Upper half of the camera housing under a toy quadcopter; a lower half closes it. z = 0 is the joint of the halves, y = 0 the aircraft's centre, nose to −y; mm.

A 12 mm ball with the lens turns on a 3 mm axle along x, at y −15.5, z 0, with its ends at x ±9. Its snout, 6 in diameter and 9 long from the centre, swings from level to 60° down, and level is a stop. An O-ring, 3 x 1, sits on the axle at x 7.7 and must be squeezed to hold the tilt.

The housing hangs from the battery door: flat keels at z 7.2, and 3 mm bosses at (0, −2) and (0, 12) that reach down to z 6.4, for 1.4 x 5 screws from below.

The Wi-Fi board, 17 x 22, is centred at y 5.7 with its top at z 0 and its screws at (−6.3, −3) and (6.3, 14.4).

The door's latch needs everything behind y 23 free. 200,000 a year.

Because the halves meet at the axle's centre, this one carries half of each bearing as an open groove, and the ball simply drops in. No slide is needed.

The shell is 21 mm wide, 45 mm long and 7.2 mm high, with 0.8 mm walls of high-impact polystyrene, which flows well at that thickness. Its round nose follows the ball, and its rear ends at y 22.5, short of the latch.

Blocks beside the ball hold the bearing grooves. The ring's groove has a 2.3 mm radius where the free ring has 2.5 mm, so the 1 mm cord is squeezed by 20%. The window's upper edge stops the snout at level.

Two cups in the roof take the door's bosses in recesses 0.8 mm deep, which locate the camera; the screws clamp a 1 mm floor. Five 3 mm bosses come down to the joint: two for the Wi-Fi board and three for the lower half's screws.

The model, in CadQuery:

```python
"""Camera top. The joint of the halves, the brief's z = 0, lies at z = -28.2 (EYE_Z) here; x and y are the brief's."""

import math
import cadquery as cq

WALL = 0.9
DRAFT = 1
RIB = 0.9
COVER_WALL = 0.8  # of the housing, whose polystyrene flows easily
PILOT = 1.1
CLEAR = 1.7
BOSS = 3
TUBE = 4.8
FLOOR, SPIGOT, PILOT_DEEP = 1, 0.8, 5.2
KEEL_Z = -21
EYE_D, EYE_Y, EYE_Z, EYE_TILT = 12, -15.5, KEEL_Z - 7.2, 60
SNOUT_D = 6
STUB_D = 3
STUB_END = 9
FRICTION_X = 7.7
CAMERA_HALF, CAMERA_R, CAMERA_END = 10.5, KEEL_Z - EYE_Z, 22.5
CAMERA_MOUNTS, CAMERA_MOUNT_Z = [(0, -2), (0, 12)], KEEL_Z - SPIGOT
CAMERA_SCREWS = [(5.5, -8.1), (-5.5, -8.1), (0, 19.3)]
WIFI_SCREWS = [(-6.3, -3), (6.3, 14.4)]


def panel(x0, x1, y0, y1, corner=0):
    sketch = cq.Sketch().rect(x1 - x0, y1 - y0)
    if corner:
        sketch = sketch.vertices().fillet(corner).reset()
    return sketch.moved(cq.Location(cq.Vector((x0 + x1) / 2, (y0 + y1) / 2, 0)))


def drafted(sketch, z0, z1):
    """The sketch extruded from z0 up or down to z1, narrowing by the draft."""
    feature = cq.Workplane("XY").placeSketch(sketch).extrude(abs(z1 - z0), taper=DRAFT)
    if z1 < z0:
        feature = feature.mirror("XY")
    return feature.translate((0, 0, z0))


def turned(points, centres):
    """A half section of (radius, z) points revolved about an upright axis at each centre."""
    one = cq.Workplane("XZ").polyline(points).close().revolve(360, (0, 0), (0, 1)).val()
    return cq.Workplane("XY").pushPoints(centres).eachpoint(lambda at: one.moved(at))


def lean(height):
    return abs(height) * math.tan(math.radians(DRAFT))


def posts(d, tip, root, centres):
    """Bosses or cored holes that are d across at the tip and widen by the draft to the root."""
    return turned([(0, tip), (d / 2, tip), (d / 2 + lean(root - tip), root), (0, root)], centres)


def holes(d, mouth, end, centres, lead=0.2):
    """Straight holes with a lead-in at the mouth."""
    way = math.copysign(lead, end - mouth)
    return turned([(0, mouth), (d / 2 + lead, mouth), (d / 2, mouth + way), (d / 2, end), (0, end)], centres)


def camera_body(inset):
    """Upper half of the camera's housing, with a round nose about the eye."""
    r, end, half = CAMERA_R - inset, CAMERA_END - inset, CAMERA_HALF - inset
    return (
        cq.Workplane("YZ", origin=(-half - 1, 0, 0))
        .polyline([(EYE_Y - r, EYE_Z), (end, EYE_Z), (end - 0.3, EYE_Z + r), (EYE_Y - r + 0.15, EYE_Z + r)])
        .close()
        .extrude(2 * (half + 1))
        .faces(">Z").edges("<Y").fillet(r - 0.6)
        .faces(">Z").edges(">Y").fillet(2.5 - inset)
        .intersect(drafted(panel(-half, half, -40, 40), EYE_Z, EYE_Z + 10))
        .edges()
        .filter(lambda edge: abs(edge.Center().x) > half - 1 and abs(edge.Center().z - EYE_Z) > 0.01)
        .fillet(2 - inset)
    )


def eye_window():
    """The way of the lens, from level to its full tilt; its ends are the stops."""
    r, tilt = SNOUT_D / 2 + 0.03, math.radians(EYE_TILT)
    down = (-12 * math.cos(tilt), -12 * math.sin(tilt))
    side = (r * math.sin(tilt), -r * math.cos(tilt))
    return (
        cq.Workplane("YZ", origin=(0, EYE_Y, EYE_Z))
        .polyline([(0, r), (-12, r), (-12, -12), (down[0] + side[0], down[1] + side[1]), side])
        .close()
        .extrude(r + 0.3, both=True)
    )


cheek = EYE_D / 2 + 0.1
cups = posts(TUBE + 0.3, CAMERA_MOUNT_Z - FLOOR, KEEL_Z, CAMERA_MOUNTS)

room = camera_body(COVER_WALL)
for x0, x1 in ((cheek - 0.1, 12), (-cheek - RIB - 0.3, 0.1 - cheek)):
    room = room.cut(drafted(panel(x0, x1, EYE_Y - 3.3, EYE_Y + 3.3), EYE_Z + 9, EYE_Z))
room = (
    room.cut(drafted(panel(-1.4, 1.4, CAMERA_SCREWS[2][1], CAMERA_END + 1), EYE_Z + 9, EYE_Z))
    .cut(cups)
    .cut(posts(BOSS, EYE_Z, KEEL_Z, CAMERA_SCREWS + WIFI_SCREWS))
)

axle = cq.Workplane("YZ", origin=(0, EYE_Y, EYE_Z)).circle(STUB_D / 2 + 0.1).extrude(STUB_END + 0.25, both=True)
# O-ring 3 x 1, squeezed by 20%
groove = cq.Workplane("YZ", origin=(FRICTION_X - 0.65, EYE_Y, EYE_Z)).circle(STUB_D / 2 + 0.8).extrude(1.3)
# cores out the groove's block
core = drafted(panel(cheek + WALL, CAMERA_HALF - 1.3, EYE_Y - 2.3, EYE_Y + 2.3, 0.5), EYE_Z + 8, EYE_Z + 3.3)

top = (
    camera_body(0)
    .cut(room)
    .cut(axle)
    .cut(groove)
    .cut(core)
    .cut(eye_window())
    .cut(posts(BOSS + 0.2, CAMERA_MOUNT_Z, KEEL_Z + 0.5, CAMERA_MOUNTS))
    .cut(holes(CLEAR, CAMERA_MOUNT_Z, EYE_Z, CAMERA_MOUNTS, lead=0.05))
    .cut(holes(PILOT, EYE_Z, EYE_Z + PILOT_DEEP, CAMERA_SCREWS + WIFI_SCREWS))
)

result = top
```
